Two identical halves close round the wheels that throw a table tennis ball; 40,000 halves a year. X runs ahead from the tilt pivot along the barrel, Y up, and Z out from the parting. Wheels of 51 x 15 turn at X 61, Y ±44, hollow to 36 mm across from Z 1 outward. This half holds one motor at Y -44: a 27.7 mm can, its face at Z 7 with a 10 mm boss and M2.5 holes 16 apart. A cap closes the motor at Z 43, with screws 18.3 each side. At the rear the half rolls on a tube of radius 24, with a flange of radius 27.4 at X 14.5 to 17.4, rings of radius 25, 5 wide, at X 19.6 and 33, ball plungers 5 x 6 at X 28.6 and a 3 x 8 stop pin at X 16. A dial with a 47 mm spigot sits at X 94. Each shot pushes the wheels apart with 30 N.

One ABS mould serves both sides: the second half is the first turned half a turn about the barrel. Each half therefore has one motor pod, low on its own side, and at each pair of screw places one clearance hole and one pilot.

With a motor in each half, a shot tries to slide the halves past each other with 30 N. Four spigots, 1.2 mm proud round the screws, take that, 6 to 9 N each.

- The pod's floor lies at Z 5 to 7, inside the hollow wheel, which keeps the motor's bush close to the load. Two 5 mm vents in it, 39 mm² together, open to the wheel's room, so that the wheel can draw air through the motor. That air has to come in at the cap, where the 3 mm hole round a 2.6 mm lead alone would leave it under 2 mm². The cap's designer is therefore asked for two 5 mm vents in its end as well, 9.5 mm from its middle and clear of the lead and the motor's tags. As drawn the cap lacks them, and almost no air gets through the motor; it needs them before it is made.
- The pod is 32 mm outside, with a wall of 2 mm at the housing that thins to 1.5 mm at the cap. Ridges on it carry the cap's screws.
- Grooves in the bore hold the flange and the rings, and ribbed cradles hold plungers and pin.
- A rail 21.8 mm from the middle centres the ball between the wheels.

The part in CadQuery (millimetres):

```python
"""Head half. One moulding for both sides: its motor pod lies low, and its screw heads high."""

import math
import cadquery as cq

THIN = 2.0  # general wall
DRAFT = 1.0
RIB_DRAFT = 0.5
SCREW_PILOT, SCREW_CLEAR, SCREW_BOSS, SCREW_WELL = 2.4, 3.2, 5.8, 6.0  # for 2.9 thread-forming screws
SMALL_PILOT = 1.8
SMALL_CLEAR = 2.5
SMALL_WELL = 4.6
BALL_D = 40  # ITTF ball, 39.5 to 40.6
TUBE_END = 39
TUBE_R = 24
FLANGE_X, FLANGE_R, FLANGE_LOW_R = (14.5, 17.4), 27.4, 24.9
RING_X = (19.6, 33)
RING_W = 5
RING_R = 25
DETENT_X = 28.6
PLUNGER, PLUNGER_COLLAR, PLUNGER_R = (5, 6), (5.6, 0.9), 24.2  # ball plunger with 1 of stroke, pressed in 0.1 in a notch
STOP_PIN_D, STOP_PIN_L, STOP_PIN_R = 3, 8, 25.3
HEAD_REAR, HEAD_COLLAR_END, HEAD_COLLAR_R, BARREL_R, MUZZLE, MUZZLE_R, BULGE_R = 12, 26, 30, 26.8, 94, 26.5, 29
WHEEL_X, WHEEL_Y = 61, 44
HOUSING_R, HOUSING_HALF, HOUSING_ROUND = 28.5, 17.5, 3.5
FINS, FIN_T, FIN_TIP, FIN_HALF = (-25.5, -16, 16, 25.5), 1.4, 32, 31
REAR_LUG_TOP, REAR_LUG_HALF, REAR_LUG_R, REAR_SCREW = 44.5, 15.5, 9, (19.5, 35.5)
FRONT_LUG_TOP, FRONT_LUG_HALF, FRONT_SCREW = 31.5, 14, (90.2, 27.6)
HEAD_SCREW_SEAT = 9
POD_D = 32
POD_END = 43
POD_SCREW = 18.3
POD_RIDGE = 7
POD_BLEND = 3
POD_VENT, POD_VENT_R = 5, 9.5  # vents between the wheel's room and the motor's face
MOTOR_FACE = 7
MOTOR_D = 27.7
MOTOR_BOSS = 10
MOTOR_HOLES = 16
DIAL_SEAT_R = 23.6


def tan(angle):
    return math.tan(math.radians(angle))


def post(x, y, d, z0, z1, draft=RIB_DRAFT):
    """A round post or hole along z: d across at z0, and narrower by its draft at z1."""
    length = abs(z1 - z0)
    start, way = cq.Vector(x, y, z0), cq.Vector(0, 0, 1 if z1 > z0 else -1)
    if draft:
        solid = cq.Solid.makeCone(d / 2, d / 2 - length * tan(draft), length, start, way)
    else:
        solid = cq.Solid.makeCylinder(d / 2, length, start, way)
    return cq.Workplane(obj=solid)


def radial_post(x, side, d, r0, r1):
    """A straight round hole from r0 to r1 off the barrel's axis, along y."""
    return post(0, 0, d, r0, r1, 0).rotate((0, 0, 0), (1, 0, 0), -90 * side).translate((x, 0, 0))


def blade(x, y, long, wide, z0, z1, draft=RIB_DRAFT):
    """A rib or slot along z: long x wide at z0, and smaller by its draft at z1."""
    less, length = abs(z1 - z0) * tan(draft), abs(z1 - z0)
    way = 1 if z1 > z0 else -1
    wedge = cq.Solid.makeWedge(long, length, wide, less, less, long - less, wide - less)
    return (
        cq.Workplane(obj=wedge)
        .rotate((0, 0, 0), (1, 0, 0), 90 * way)
        .translate((x - long / 2, y + way * wide / 2, z0))
    )


def span(x0, y0, x1, y1):
    """A rectangle between two corners."""
    return cq.Sketch().polygon([(x0, y0), (x1, y0), (x1, y1), (x0, y1), (x0, y0)])


STOP_X = sum(FLANGE_X) / 2


def pod_plan(d, ridge, blend, z):
    """A motor's pod with the two ridges for its cap's screws."""
    r, h = d / 2, ridge / 2
    blend_x, blend_y = math.sqrt((r + blend) ** 2 - (h + blend) ** 2), h + blend  # centre of a blend
    x, y = blend_x * r / (r + blend), blend_y * r / (r + blend)  # where it meets the pod
    return (
        cq.Workplane("XY", origin=(WHEEL_X, -WHEEL_Y, z))
        .moveTo(blend_x, h)
        .lineTo(POD_SCREW, h)
        .tangentArcPoint((POD_SCREW, -h), relative=False)
        .lineTo(blend_x, -h)
        .tangentArcPoint((x, -y), relative=False)
        .tangentArcPoint((-x, -y), relative=False)
        .tangentArcPoint((-blend_x, -h), relative=False)
        .lineTo(-POD_SCREW, -h)
        .tangentArcPoint((-POD_SCREW, h), relative=False)
        .lineTo(-blend_x, h)
        .tangentArcPoint((-x, y), relative=False)
        .tangentArcPoint((x, y), relative=False)
        .tangentArcPoint((blend_x, h), relative=False)
        .close()
        .val()
    )


def ridged_pod(d, ridge, z0, z1):
    """The pod from z0 to z1, and smaller by its draft at z1."""
    less = (z1 - z0) * tan(RIB_DRAFT)
    plans = [pod_plan(d, ridge, POD_BLEND, z0), pod_plan(d - 2 * less, ridge - 2 * less, POD_BLEND + less, z1)]
    return cq.Workplane(obj=cq.Solid.makeLoft(plans, True))


def housing_body(inset):
    r = HOUSING_R - inset
    return (
        cq.Workplane("XY")
        .center(WHEEL_X, 0)
        .slot2D(2 * WHEEL_Y + 2 * r, 2 * r, 90)
        .extrude(HOUSING_HALF - inset, taper=DRAFT)
        .faces(">Z")
        .edges()
        .fillet(HOUSING_ROUND - inset)
    )


def rear_lug(inset):
    top = REAR_LUG_TOP - inset
    plan = (
        span(HEAD_REAR + 0.3 + inset, -top, WHEEL_X - HOUSING_R + 1.5 - inset * 0.75, top)
        .vertices("<X")
        .fillet(REAR_LUG_R - inset)
        .reset()
    )
    return cq.Workplane("XY").placeSketch(plan).extrude(REAR_LUG_HALF - inset, taper=DRAFT)


def turned_half(points, rounds=()):
    """The half above the parting of a body turned about the barrel's axis."""
    first = (points[0][0], 0)
    profile = cq.Sketch().polygon([first, (points[-1][0], 0), *points[::-1], first])
    for k, r in rounds:
        profile = profile.vertices(cq.selectors.NearestToPointSelector((*points[k], 0))).fillet(r).reset()
    return cq.Workplane("XY").placeSketch(profile).revolve(180, (0, 0, 0), (1, 0, 0))


def head_bore():
    """The bore of a half, with a groove for the barrel's flange and one for each slide ring."""
    land, seat, groove_r = TUBE_R + 0.3, RING_R + 0.03, FLANGE_R + 0.3
    steps = [(HEAD_REAR - 1, land), (FLANGE_X[0] - 0.3, land), (FLANGE_X[0] - 0.15, groove_r), (FLANGE_X[1] + 0.15, groove_r), (FLANGE_X[1] + 0.3, land)]
    for x in RING_X:
        cored = [(x + 1.3, seat), (x + 1.45, groove_r), (x + 3.55, groove_r), (x + 3.7, seat)] if x < HEAD_COLLAR_END else []
        steps += [(x - 0.2, land), (x - 0.15, seat), *cored, (x + RING_W + 0.15, seat), (x + RING_W + 0.2, land)]
    steps += [(TUBE_END + 1, land), (TUBE_END + 2, seat), (MUZZLE - 5, seat), (MUZZLE - 4, DIAL_SEAT_R), (MUZZLE + 1, DIAL_SEAT_R)]
    return turned_half(steps)


front = WHEEL_X + FINS[-1]
barrel = turned_half([(HEAD_REAR, TUBE_R), (HEAD_REAR + 0.25, HEAD_COLLAR_R), (HEAD_COLLAR_END + 1, HEAD_COLLAR_R), (HEAD_COLLAR_END + 2, BARREL_R), (front, BARREL_R), (front, BULGE_R),
                      (MUZZLE - 3.2, BULGE_R), (MUZZLE - 2.6, MUZZLE_R), (MUZZLE, MUZZLE_R)], [(2, 2.5), (6, 2)])
bore = head_bore()
pod_x, pod_y = WHEEL_X, -WHEEL_Y

rooms = housing_body(THIN)
for side in (-1, 1):
    rooms = rooms.cut(post(FRONT_SCREW[0], side * FRONT_SCREW[1], SMALL_WELL + 2.4, -1, HOUSING_HALF, -RIB_DRAFT))
rooms = rooms.union(rear_lug(THIN))

block = span(front - 1.5, -FRONT_LUG_TOP, MUZZLE - 0.1, FRONT_LUG_TOP).vertices(">X").fillet(2).reset()
half = (
    housing_body(0)
    .union(barrel)
    .union(rear_lug(0))
    .union(cq.Workplane("XY").placeSketch(block).extrude(FRONT_LUG_HALF, taper=RIB_DRAFT))
)
for x in FINS:
    fin = (
        cq.Workplane("YZ", origin=(WHEEL_X + x - FIN_T, 0, 0))
        .moveTo(-FIN_HALF, HOUSING_HALF - 0.5)
        .threePointArc((0, FIN_TIP), (FIN_HALF, HOUSING_HALF - 0.5))
        .lineTo(FIN_HALF, HOUSING_HALF - 2)
        .lineTo(-FIN_HALF, HOUSING_HALF - 2)
        .close()
        .extrude(2 * FIN_T)
        .intersect(blade(WHEEL_X + x, 0, FIN_T, 3 * FIN_HALF, FIN_TIP + 0.5, HOUSING_HALF - 3, -RIB_DRAFT - 0.2))
    )
    half = half.union(fin)
half = half.cut(rooms)

for side in (-1, 1):
    x, y = REAR_SCREW[0], side * REAR_SCREW[1]
    half = (
        half.union(post(x, y, SCREW_BOSS + 0.4, 0, REAR_LUG_HALF - 1, -RIB_DRAFT))
        .union(post(x, y, SCREW_WELL + 2.2, HEAD_SCREW_SEAT - THIN, REAR_LUG_HALF - 1, -RIB_DRAFT))
        # cradle of the ball plunger
        .union(blade(DETENT_X + 0.3, side * (PLUNGER_R + 1), PLUNGER[0] + 3.4, 2 * PLUNGER[1] + 1.6, 0, REAR_LUG_HALF - 1, -RIB_DRAFT))
        .cut(blade(DETENT_X, side * PLUNGER_R, 3, 2 * PLUNGER[1], 0, REAR_LUG_HALF - THIN))
        # cradle of the stop pin
        .union(blade(STOP_X, side * (REAR_SCREW[1] - 3), STOP_PIN_D + 2, 9.6, 0, REAR_LUG_HALF - 1, -RIB_DRAFT))
    )

half = (
    half.union(ridged_pod(POD_D, POD_RIDGE + 0.4, HOUSING_HALF - 1, POD_END))
    .union(post(pod_x, pod_y, POD_D, HOUSING_HALF - 1, MOTOR_FACE - THIN))
    .cut(bore)
    # rail that centres the ball between the wheels
    .union(blade((TUBE_END + MUZZLE - 2.5) / 2, 0, MUZZLE - TUBE_END - 5, 1.6, BALL_D / 2 + 1.8, RING_R + 0.5, -DRAFT))
    .cut(post(pod_x, pod_y, MOTOR_D + 0.2, MOTOR_FACE, POD_END, -RIB_DRAFT))
    .cut(post(pod_x, pod_y, MOTOR_BOSS + 0.1, MOTOR_FACE - THIN, MOTOR_FACE, 0))
)
for side in (-1, 1):
    screw_x = pod_x + side * POD_SCREW
    half = (
        half.cut(post(pod_x + side * MOTOR_HOLES / 2, pod_y, 2.8, MOTOR_FACE - THIN, MOTOR_FACE, 0))
        .cut(post(pod_x, pod_y + side * POD_VENT_R, POD_VENT, MOTOR_FACE - THIN, MOTOR_FACE, 0))
        .cut(post(screw_x, pod_y, SMALL_PILOT, POD_END, POD_END - 9))
        .cut(post(screw_x, pod_y, 3, HOUSING_HALF - THIN, POD_END - 11))
    )

for side in (-1, 1):
    half = (
        half.cut(radial_post(DETENT_X, side, PLUNGER[0], PLUNGER_R, PLUNGER_R + PLUNGER[1]))
        .cut(radial_post(DETENT_X, side, PLUNGER_COLLAR[0] + 0.1, TUBE_R - 2, PLUNGER_R + PLUNGER_COLLAR[1]))
        .cut(radial_post(STOP_X, side, STOP_PIN_D + 0.04, FLANGE_LOW_R, STOP_PIN_R + STOP_PIN_L))
    )

for (x, y), well, clear, pilot in ((REAR_SCREW, SCREW_WELL - 0.2, SCREW_CLEAR, SCREW_PILOT), (FRONT_SCREW, SMALL_WELL, SMALL_CLEAR, SMALL_PILOT)):
    half = (
        half.cut(post(x, y, well, HEAD_SCREW_SEAT, HOUSING_HALF + 3, -RIB_DRAFT))
        .cut(post(x, -y, well, HEAD_SCREW_SEAT, HOUSING_HALF + 3, -RIB_DRAFT))
        .cut(post(x, y, clear + 0.1, 0, HEAD_SCREW_SEAT))
        .cut(post(x, y, clear + 1.15, 0, 1.5, 5))
        .union(post(x, -y, clear + 1, 0.5, -1.2, 5))  # spigot that locates the other half
        .cut(post(x, -y, pilot, -2, HEAD_SCREW_SEAT))
    )

result = half
```
